The hot core of a steam iron must heat the sole to 200 °C and boil 25 g/min of water. Datum: the sole's outer face and a point 1.2 mm ahead of its nose. The sole is a 0.6 mm steel pan, 118 mm wide and 226 mm long, with a rim that is rolled inward 3.4 mm up; its steam holes lie 14.5 mm inside the edge.

The 2,200 W tubular element is 6.6 mm thick and bent as a hairpin: bend at 65 mm, ends at 182 mm, 32 mm to each side, rising to 22 mm. Water drops in from above at 78 mm. Two thermostats need hot seats at 133.5 mm, 24 mm to each side. A plastic skirt rests 18 mm up, at 28.5 mm (centre) and 206 mm (36 mm to each side). A thermal fuse in a 5.4 mm sleeve lies lengthwise at 164 mm, 7 mm off centre, and an earth tag at 180 mm, 14 mm to the other side. One thermostat has a 3 mm locating leg, which comes down to 9 mm at 170 mm, 5.7 mm off centre on the earth tag's side. We make 300,000 irons a year.

The element's heat has to reach both sole and water, so it is cast into the body. A380 aluminium conducts well and can be die cast round it; pins in both die halves hold the element. About 2.4 mm of metal lies under it and 2 mm over it.

The base is 4.9 mm thick. On it stands an open-topped chamber, 7.6 mm deep, with two 3 mm baffles that make the steam wander over hot metal. Steam drops through twelve 3.7 mm holes, whose 2.5 mm raised rims keep water back, into a 9 mm wide channel over the sole's holes. A groove outside the channel takes a seal.

The edge is 2.8 mm thick and the body steps in above it, so the rim can roll over. Tapped posts carry skirt, earth tag and fuse clamp, and a cradle holds the fuse against hot metal. Collars inside the chamber set the height of its cover. Walls above the base have 2 to 4 degrees of draft. The die parts at the top of the edge. Straight walls would stick in it, so the groove, channel, edge and the step above the edge have at least 3 degrees, which narrows the channel's roof by 0.1 mm on each side. The element's round bulge alone would be undercut by 0.06 mm on each side where it meets the base, so a drafted foot, 1.5 mm high, fills it out there.

CAD program (FreeCAD, mm):

```python
"""Heating body."""

import math

import FreeCAD as App
import Part
from FreeCAD import Vector

Z = Vector(0, 0, 1)
SIDES = (1, -1)
WALL = 2.2
PLAY = 0.3
DRAFT = 3  # degrees, on the walls of the base
PITCH = {3: 0.5, 4: 0.7}  # machine screws in the casting
SOLE_R, SOLE_HALF, SOLE_WIDEST, SOLE_END, SKIN, SOLE_RIM, SOLE_LIP = 222, 59, 150, 227.5, 0.6, 4, 2.2
SEAL_BAND, SEAL_T, STEAM_BAND, STEAM_LINE, GASKET_T, SQUEEZE = (3.5, 8.7), 2, (10, 19), 14.5, 1.5, 0.8
DROP_X = (55, 66, 88, 99, 121, 132)
COVER_SCREW_X = (43, 77, 110, 144.5)
PLATE_TOP = 5.5
CHAMBER_X = (36, 150)
CHAMBER_TOP = 13.1
GATE_FLAT = SOLE_HALF - SKIN - 2 * PLAY  # keeps the trimmed gate clear of the rim
COVER_Z = CHAMBER_TOP + GASKET_T * SQUEEZE
ELEMENT_D, ELEMENT_Z, ELEMENT_END, ELEMENT_Y, ELEMENT_TOP, DIE_PIN_X = 6.6, 6.3, 182, 32, 22, 158
DIAL_X = 163
STAT_REACH = 38
STAT_TURN = 141
STAT_KEY = (-9, 0, 12)
STAT = App.Placement(Vector(DIAL_X, 0, 0), App.Rotation(Z, STAT_TURN))
STAT_SEATS = [(DIAL_X + STAT_REACH * math.cos(math.radians(STAT_TURN)), s * STAT_REACH * math.sin(math.radians(STAT_TURN))) for s in SIDES]
COLLAR, WEIR = {3: 5.6, 4: 7.2}, 2.5
EARTH_POST = (180, -14, 11.5)
FUSE_POST = (164, 15, 11.5)
FUSE_Y = -8
FUSE_KEY = -14
FUSE_SLEEVE = 5.4
FUSE_AT = (FUSE_POST[0], FUSE_POST[1] + FUSE_Y, FUSE_POST[2] + PLAY - FUSE_SLEEVE / 2)
SKIRT_POSTS, FLOOR = [(28.5, 0), (206, 36), (206, -36)], 20.2


def slope(degrees):
    return math.tan(math.radians(degrees))


def cone(at, d, length, way=Z, draft=0):
    """A pin from a point along a way; it grows by its draft."""
    at = Vector(*at)
    if draft:
        return Part.makeCone(d / 2, d / 2 + length * slope(draft), length, at, way)
    return Part.makeCylinder(d / 2, length, at, way)


def outline(plan):
    """A closed wire, anticlockwise, like a belt round circles (x, y, radius). A negative radius bends it inwards."""
    turns = []  # direction of the outward normal where the belt leaves each circle
    for (x, y, r), (next_x, next_y, next_r) in zip(plan, plan[1:] + plan[:1]):
        dx, dy, lean = next_x - x, next_y - y, r - next_r
        free = dx**2 + dy**2 - lean**2
        run = math.sqrt(free) if free > 1e-6 else 0  # circles that touch have no line between them
        turns.append(math.atan2(dy * lean - dx * run, dx * lean + dy * run))
    arcs = []
    for k, (x, y, r) in enumerate(plan):
        start = turns[k - 1]
        sweep = (turns[k] - start) % (2 * math.pi)
        if r < 0:
            sweep -= 2 * math.pi
        arcs.append([Vector(x + r * math.cos(a), y + r * math.sin(a), 0) for a in (start, start + sweep / 2, start + sweep)])
    edges = []
    for this, then in zip(arcs, arcs[1:] + arcs[:1]):
        edges.append(Part.Arc(*this).toShape())
        if (then[0] - this[-1]).Length > 1e-4:
            edges.append(Part.LineSegment(this[-1], then[0]).toShape())
    return Part.Wire(edges)


def raised(plan, z, height, taper):
    """A plan extruded upwards from a height. It narrows by its taper."""
    inset = height * slope(taper)
    lower = outline(plan).translated(Z * z)
    upper = outline([(x, y, r - inset) for x, y, r in plan]).translated(Z * (z + height))
    return Part.makeLoft([lower, upper], True, True)


def path(corners):
    """Lines and arcs, in order, through corners (x, y, z, radius)."""
    bends = []
    for k, (*at, r) in enumerate(corners):
        at = Vector(*at)
        if not r:
            bends.append([at])
            continue
        a, b = ((Vector(*corners[i][:3]) - at).normalize() for i in (k - 1, k + 1))
        half = a.getAngle(b) / 2
        reach = r / math.tan(half)
        bends.append([at + a * reach, at + (a + b).normalize() * (r / math.sin(half) - r), at + b * reach])
    edges = []
    for this, then in zip(bends, bends[1:]):
        edges.append(Part.LineSegment(this[-1], then[0]).toShape())
        if len(then) > 1:
            edges.append(Part.Arc(*then).toShape())
    return Part.Wire(edges)


def slot_plan(x, y, length, d, angle=0):
    reach = (length - d) / 2
    dx, dy = reach * math.cos(math.radians(angle)), reach * math.sin(math.radians(angle))
    return [(x - dx, y - dy, d / 2), (x + dx, y + dy, d / 2)]


def sole_plan(depth=0):
    end = Vector(SOLE_END - 150, 0, 0)
    side = Vector(SOLE_WIDEST, SOLE_HALF - SOLE_R, 0)
    # the rear corners' rounds touch the end and the sides from within
    between = side - end
    apart = between.Length
    near = ((150 - 28) ** 2 - (SOLE_R - 28) ** 2 + apart**2) / (2 * apart)
    off = math.sqrt((150 - 28) ** 2 - near**2)
    corner = end + (between * near + Vector(-between.y, between.x, 0) * off) * (1 / apart)
    tip_r = max(4 - depth, 2.5)
    tip_x = SOLE_WIDEST - math.sqrt((SOLE_R - depth - tip_r) ** 2 - side.y**2)
    return [
        (end.x, 0, 150 - depth),
        (corner.x, corner.y, 28 - depth),
        (side.x, side.y, SOLE_R - depth),
        (tip_x, 0, tip_r),
        (side.x, -side.y, SOLE_R - depth),
        (corner.x, -corner.y, 28 - depth),
    ]


def along_sole(xs, depth):
    return [(x, s * (math.sqrt((SOLE_R - depth) ** 2 - (x - SOLE_WIDEST) ** 2) - SOLE_R + SOLE_HALF)) for x in xs for s in SIDES]


def sole_band(depths, z, height):
    """A band along the sole's edge. It narrows upwards by the draft, and has its full width at the body's lower face."""
    spread = (SKIN - z) * slope(DRAFT)
    return raised(sole_plan(depths[0] - spread), z, height, DRAFT).cut(raised(sole_plan(depths[1] + spread), z, height, -DRAFT))


def chamber_plan(depth=0):
    front_left, front_right, rear_left, rear_right = along_sole((CHAMBER_X[0] + 7, CHAMBER_X[1] - 7), 6.5 + 7)
    side_r = SOLE_R - 6.5 - depth
    return [
        (*rear_right, 7 - depth),
        (*rear_left, 7 - depth),
        (SOLE_WIDEST, SOLE_HALF - SOLE_R, side_r),
        (*front_left, 7 - depth),
        (*front_right, 7 - depth),
        (SOLE_WIDEST, SOLE_R - SOLE_HALF, side_r),
    ]


COVER_SCREWS = [*along_sole(COVER_SCREW_X, 12.3), (CHAMBER_X[1] - 6, 0)]
COVER_HOLES = {3: COVER_SCREWS, 4: STAT_SEATS}
TAPPED = [  # mouth, thread and depth of thread
    *(((x, y, COVER_Z), d, 2 * d - 0.1) for d, places in COVER_HOLES.items() for x, y in places),
    *(((x, y, FLOOR - WALL), 4, 9) for x, y in SKIRT_POSTS), (FUSE_POST, 3, 5.9), (EARTH_POST, 3, 5.9)]


def element_path(end, rise=()):
    half = [*((end, ELEMENT_Y, z, 0) for z in rise), (end, ELEMENT_Y, ELEMENT_Z, 10 * len(rise)), (116, ELEMENT_Y, ELEMENT_Z, 40)]
    return path([*half, (48, 0, ELEMENT_Z, 13), *((x, -y, z, r) for x, y, z, r in half[::-1])])


def element_plan(end, reach):
    """A band along the element, with round ends, that reaches so far to each side."""
    bends = [e.Curve for e in element_path(end).OrderedEdges if isinstance(e.Curve, Part.Circle)]
    return [
        (end, ELEMENT_Y, reach),
        *((c.Center.x, c.Center.y, c.Radius + reach) for c in bends),
        (end, -ELEMENT_Y, reach),
        *((c.Center.x, c.Center.y, reach - c.Radius) for c in bends[::-1]),
    ]


def swept(line, d):
    first = line.OrderedEdges[0]
    start, way = first.valueAt(first.FirstParameter), first.tangentAt(first.FirstParameter)
    profile = Part.Wire(Part.makeCircle(d / 2))
    profile.Placement = App.Placement(start, App.Rotation(Vector(0, 1, 0), Vector(), way, "ZXY"))
    return line.makePipeShell([profile], True, False)


def point_on(line, t):
    """The point at a share of a line's length, in whole hundredths."""
    return line.discretize(101)[round(100 * t)]


def die_pins(way):
    """The pins that hold the element in the die: cradles from below, and plain pins from above."""
    line = element_path(DIE_PIN_X)
    places, d = ((0, 0.28, 0.5, 0.72, 1), 5) if way < 0 else ((0, 0.5, 1), 3.4)
    return [cone(point_on(line, t) + Z * (way * 1.5), d, 9, Z * way, 3) for t in places]


height = CHAMBER_TOP - PLATE_TOP
# The die parts at the edge's top. The edge narrows downwards from there, so it is drawn upside down and turned over
body = raised(sole_plan(SKIN + PLAY), SKIN - SOLE_RIM, SOLE_RIM - 2 * SKIN, DRAFT)
rim = [e for e in body.Edges if all(abs(v.Z + SKIN) < 1e-5 for v in e.Vertexes)]
body = body.makeFillet(2.1 - SKIN, rim).rotated(Vector(0, 0, 0), Vector(1, 0, 0), 180)
body = body.cut(  # the gate's flat leans a little more than the edge
    Part.makeBox(SOLE_END, SOLE_HALF - GATE_FLAT, SOLE_RIM, Vector(0, GATE_FLAT, 0))
    .rotated(Vector(0, GATE_FLAT, SOLE_RIM - SKIN), Vector(1, 0, 0), -5)
)
body = body.fuse(raised(sole_plan(SOLE_LIP + 0.2), SOLE_RIM - SKIN, PLATE_TOP - SOLE_RIM + SKIN, DRAFT))

# Steam chamber, and the element's bulge with a wall on it that parts the chamber's middle from its outer lane, where the steam drops
body = body.fuse(
    raised(chamber_plan(), PLATE_TOP, height, 2).cut(raised(chamber_plan(3.3), PLATE_TOP, height, -3.5))
)
body = body.fuse(swept(element_path(ELEMENT_END - 8), ELEMENT_D + 4))
# The round bulge is undercut below its middle: a foot, 0.1 mm wider, fills it out up to where the round has draft of its own
body = body.fuse(raised(element_plan(ELEMENT_END - 8, ELEMENT_D / 2 + 2.1), PLATE_TOP, 1.5, DRAFT))
body = body.fuse(raised(element_plan(128, 1.4), ELEMENT_Z + 4, CHAMBER_TOP - ELEMENT_Z - 4, 3))

# baffles
body = body.fuse(raised(slot_plan(100, -7, 36, 3, 90), PLATE_TOP, height, 3))
body = body.fuse(raised(slot_plan(122, 9, 46, 3, 90), PLATE_TOP, height, 3))
# towers round the element's ends
body = body.fuse([raised(slot_plan(ELEMENT_END - 5, s * ELEMENT_Y, 22, 11.6), PLATE_TOP, 10.5, 2) for s in SIDES])

# cradle for the thermal fuse
fuse_x, fuse_y, fuse_z = FUSE_AT
cradle = [(fuse_x + dx, fuse_y - 1 + dy, 1.5) for dx, dy in ((1.5, -6), (1.5, 6), (-1.5, 6), (-1.5, -6))]
body = body.fuse(raised(cradle, PLATE_TOP, FUSE_POST[2] - PLATE_TOP, 3))
body = body.cut(Part.makeCylinder(FUSE_SLEEVE / 2, 10, Vector(fuse_x - 5, fuse_y, fuse_z), Vector(1, 0, 0)))
low, high = FUSE_SLEEVE / 2, FUSE_SLEEVE / 2 + 5 * slope(3)
mouth = [(-low, 0), (low, 0), (high, 5), (-high, 5), (-low, 0)]
mouth = Part.makePolygon([Vector(fuse_x - 5, fuse_y + y, fuse_z + z) for y, z in mouth])
body = body.cut(Part.Face(mouth).extrude(Vector(10, 0, 0)))
body = body.fuse(cone((FUSE_POST[0], FUSE_POST[1] + FUSE_KEY, FUSE_POST[2] + 2), 2.4, 3, -Z, 3))

key = STAT.multVec(Vector(*STAT_KEY))
die_post = point_on(element_path(DIE_PIN_X), 0.5) + Z * (CHAMBER_TOP - ELEMENT_Z)
posts = [*((x, y, FLOOR - WALL) for x, y in SKIRT_POSTS), FUSE_POST, EARTH_POST, key, die_post]
body = body.fuse([cone(p, 8, p[2] - PLATE_TOP, -Z, 3) for p in posts])

for d, places in COVER_HOLES.items():  # the cover bears on collars, which set the gasket's squeeze
    body = body.fuse([cone((x, y, CHAMBER_TOP), COLLAR[d] + 3, height, -Z, 3) for x, y in places])
    body = body.fuse([cone((x, y, COVER_Z), COLLAR[d], 2, -Z, 3) for x, y in places])

drops = along_sole(DROP_X, STEAM_LINE)  # a weir round each hole keeps unboiled water back
body = body.fuse([cone((x, y, PLATE_TOP + WEIR), 6.4, WEIR, -Z, 4) for x, y in drops]).removeSplitter()
body = body.cut(sole_band(SEAL_BAND, 0, SKIN + SEAL_T * SQUEEZE)).cut(sole_band(STEAM_BAND, 0, 2.6))
body = body.cut([cone((x, y, 0), 3.5, PLATE_TOP + WEIR + 1, draft=2) for x, y in drops])
body = body.cut(cone(key, 3.4, 4, -Z, -3))
body = body.cut(die_pins(1)).cut(die_pins(-1))
body = body.cut([cone((x, y, COVER_Z), 3, 7, -Z, -2) for x, y in STAT_SEATS])  # cored for the drill

body = body.cut(swept(element_path(ELEMENT_END, [ELEMENT_TOP]), ELEMENT_D))
body = body.cut([cone(at, d, depth, -Z) for at, d, depth in TAPPED])
body = body.cut([cone(at, d - PITCH[d], depth + 2 * PITCH[d], -Z) for at, d, depth in TAPPED])

result = body.removeSplitter()
Part.show(result)
```
